- Right wall of a benchtop centrifuge, also covering the end of its lid, which stops 3 mm short of the wall's inner face.
- Depths from the housing's front face, heights from the bench, mm.
- Outline of the neighbours: front vertical to 310, then leaning back 43°; lid from depth 94, height 412, rising at 47°, radius 90 until 9°, then radius 1,300, down to 428 at the rear, depth 620.
- Base: top at 54; M4 screws come up 18 inside the outer face, at depths 50, 140, 575.
- Rear panel: depths 618 to 620, top at 408; M4 screws 15 inside the outer face, heights 90, 230, 360.
- Deck: joined at depths 158 and 580, height 404. A 300 N pull at the lid's grip lifts the front joint with at most 326 N.
- Mains switch: 22 × 30 snap-in rocker, upright, at depth 160, height 84.
- Earth: M5 weld stud on the inner face, at depth 60, height 120, for the wall's own earth lead.
- 600 needed yearly.

This wall is one flat sheet that follows the whole outline of the housing, so it also hides the end of the lid and needs no second piece above the deck. It is 2 mm DC01, laser-cut, bent and powder-coated. The earth stud and the deck's two lugs are welded on before coating, and the stud's thread and seat are masked, so that the earth lead meets bare metal.

Flanges 25 mm wide turn inward at the foot and the rear. A 2 mm sheet gives an M4 screw only 2 / 0.7 = 2.9 turns, so the flanges have 5.4 mm holes for clinch nuts, and their screws enter from outside the housing. The foot's holes stand 25 − 18 = 7 mm from the flange's edge. An M4 clinch nut needs about 6.9 mm, or the edge bulges as it is pressed in, and a 24 mm flange would leave it only 6 mm. All the nuts are pressed in before coating, which would narrow their holes, and their threads are plugged meanwhile.

The deck's front joint pulls upward on the wall. The foot's screw at depth 140 stands 18 mm from it, so the pull goes almost straight down into the base.

Below the deck the rear edge is cut back, and its flange ends at depth 618, where the rear panel lies over it. Above the deck the sheet runs on to the full depth of 620.

The switch's cut-out is 22.4 × 30.4 mm, 0.2 mm clear all round in bare metal. Powder coating takes 0.06 to 0.1 mm from each edge and leaves 0.1 to 0.14 mm. A cut-out of 22.2 × 30.2 mm would keep 0.04 mm or nothing.

CAD program (build123d, mm):

```python
"""Right side. X is measured from the housing's middle, Y is the depth less 310, and Z is the height from the bench."""

from functools import cache
from math import cos, radians, sin, tan
from build123d import *

HALF_W, FRONT, REAR = 335, -310, 310
PANEL = 2
INSIDE, BACK = HALF_W - PANEL, REAR - PANEL
BASE_Z = 54
CREASE_Z = 310
BROW_Z = 410
LEAN = 43
BROW_Y = FRONT + (BROW_Z - CREASE_Z) * tan(radians(LEAN))
DECK_Z = BROW_Z - PANEL
NOSE_R, NOSE_ANGLE, ROOF_R, ROOF_ANGLE = 90, 38, 1300, 20.2
FLANGE = 25  # leaves 7 from the foot's clinch nuts to the edge
SIDE_SCREWS = [(x, y) for x in (-317, 317) for y in (-260, -170, 265)]
REAR_SCREWS = [(x, z) for x in (-320, 320) for z in (90, 230, 360)]
SWITCH_AT = (-150, 84)
CUT = Mode.SUBTRACT


def polar(radius, angle):
    return radius * cos(radians(angle)), radius * sin(radians(angle))


def block(x, y, z):
    """A box between two values on each axis."""
    return Solid.make_box(*(abs(b - a) for a, b in (x, y, z)), Plane((min(x), min(y), min(z))))


def rod(d, start, end):
    way = Vector(end) - Vector(start)
    return Solid.make_cylinder(d / 2, way.length, Plane(start, z_dir=way))


def folded(points, t):
    """The section of a bent sheet from its outside corners, anticlockwise; the inside radius is t."""
    with BuildLine() as line:
        FilletPolyline(*points, radius=2 * t)
    return Face(line.wire().offset_2d(t, side=Side.LEFT))


def bores(d, places, z0, z1, plane=Plane.XY):
    return [plane * rod(d, (*p, z0), (*p, z1)) for p in places]


def roof_line(inset=0):
    """The top of the housing seen from the side, from the brow to the rear."""
    angle = 90 - LEAN
    edges, at = [], Vector(BROW_Y + 1, BROW_Z + 2) + Vector(polar(inset, angle - 90))
    for radius, turn in ((NOSE_R, NOSE_ANGLE), (ROOF_R, ROOF_ANGLE)):
        centre = at + Vector(polar(radius - inset, angle - 90))
        edges.append(Edge.make_three_point_arc(*(centre + Vector(polar(radius - inset, angle + 90 - turn * f)) for f in (0, 0.5, 1))))
        angle, end = angle - turn, edges[-1] @ 1
        at = end + Vector(polar(3 if radius == NOSE_R else (REAR - inset - end.X) / cos(radians(angle)), angle))
        edges.append(Edge.make_line(end, at))
    return edges


@cache
def housing_side():
    """The housing's outline seen from the side."""
    roof, foot = roof_line(), BASE_Z + 2 * PANEL
    return Face(Wire([*roof, *Wire.make_polygon([roof[-1] @ 1, (REAR, foot), (FRONT, foot), (FRONT, CREASE_Z + 1), roof[0] @ 0], close=False).edges()]))


@cache
def side_blank():
    with BuildPart() as part:
        with BuildSketch(Plane.YZ.offset(INSIDE)):
            add(housing_side())
        extrude(amount=PANEL)
        add(block((0, HALF_W), (BACK - 2 * PANEL, REAR), (0, DECK_Z + 1)), mode=CUT)
        with BuildSketch(Plane.XZ):  # foot flange
            add(folded([(HALF_W - FLANGE, BASE_Z), (HALF_W, BASE_Z), (HALF_W, BASE_Z + 10)], PANEL))
        extrude(amount=302, both=True)
        with BuildSketch(Plane.XY.offset(70)):  # rear flange
            add(folded([(HALF_W, BACK - 10), (HALF_W, BACK), (HALF_W - FLANGE, BACK)], PANEL))
        extrude(amount=325)
        add(bores(5.4, SIDE_SCREWS[3:], BASE_Z, BASE_Z + PANEL), mode=CUT)
        add(bores(5.4, REAR_SCREWS[3:], -BACK, PANEL - BACK, Plane.XZ), mode=CUT)
    return part.part


with BuildPart() as part:
    add(side_blank())
    with BuildSketch(Plane.YZ.offset(INSIDE)):
        with Locations(SWITCH_AT):
            Rectangle(22.4, 30.4)  # cut-out for a 22 x 30 rocker switch, with room for the coating
    extrude(amount=PANEL, mode=CUT)

result = part.part
```
